A lidar head spins above the deck of a cleaning robot and needs a fixed roof that keeps hands and furniture off it. Measured from the deck's seat and the spin axis, the head has a radius of 23 mm and a top at 16 mm, and its 8 mm lenses look out level at a height of 9.5. The roof stands on the deck at three points on a radius of 27.9, 120 degrees apart, inside a collar of 31.8 inner radius and 5 high. It may rise no higher than 20, must hide as little of the view as it can, and bears a hand's 100 N; 100,000 are needed a year.

Three legs carry a shallow lid, since a full wall would blind the lidar. They are 5.6 mm thick, which leaves nearly 2 mm to the spinning head, and together hide about 35 degrees of the circle. Each is bored 1.85 for a screw from under the deck, so no fixing shows. Even if one leg takes all 100 N, its section bears 100 / 21.9 = 4.6 MPa, far below what PC-ABS stands.

The rim ends at 14 mm, just above the lenses' upper edge at 13.5. The top is 2 mm thick with its underside at 18, so it can sag 2 mm before it meets the head. The outer edge is rounded by 3 mm, so furniture slides over it. It is injection moulded and opens along the legs, which thicken by 0.6 degrees toward the lid.

The part in FreeCAD (millimetres):

```python
"""Turret cap. Heights count from the floor, so the deck's seat lies at z = 83; the spin axis stands at x = 0, y = 76."""

import math
import FreeCAD as App
import Part
from FreeCAD import Vector

RIB_DRAFT = 0.6
WALL = 3
SKIN = 2
SMALL_PILOT = 1.85
DECK = 86
HEIGHT = 103
LID_Z = DECK - WALL
LIDAR, TURRET_R, TURRET_LEG_R = (0, 76), 34, 27.9


def polar(r, degrees):
    return r * math.cos(math.radians(degrees)), r * math.sin(math.radians(degrees))


def rim(r, degrees):
    """The point at radius r, so many degrees from the front toward the right."""
    return polar(r, 90 - degrees)


def lean(height, draft):
    return abs(height) * math.tan(math.radians(draft))


def post(at, d, z0, z1, draft=RIB_DRAFT):
    """A round boss or hole of diameter d at z0, which its draft makes smaller toward z1."""
    return Part.makeCone(d / 2, d / 2 - lean(z1 - z0, draft), z1 - z0, Vector(at[0], at[1], z0))


def rounded_cone(r0, r1, z0, z1, radius):
    """An upright cone about the spin axis, its top edge rounded."""
    cone = Part.makeCone(r0, r1, z1 - z0, Vector(LIDAR[0], LIDAR[1], z0))
    return cone.makeFillet(radius, [e for e in cone.Edges if e.CenterOfMass.z > z1 - 0.01])


TURRET_LEGS = [(LIDAR[0] + dx, LIDAR[1] + dy) for dx, dy in (rim(TURRET_LEG_R, a) for a in (60, 180, 300))]

outside = rounded_cone(TURRET_R, TURRET_R - 0.1, 97, HEIGHT, 3)
inside = rounded_cone(TURRET_R - SKIN, TURRET_R - SKIN - 0.1, 97, HEIGHT - SKIN, 1)
cap = outside.cut(inside)
cap = cap.multiFuse([post(p, 5.6, LID_Z, HEIGHT - 1, draft=-RIB_DRAFT) for p in TURRET_LEGS]).removeSplitter()
cap = cap.cut([post(p, SMALL_PILOT, LID_Z, HEIGHT - SKIN - 1) for p in TURRET_LEGS])

result = cap
Part.show(result)
```
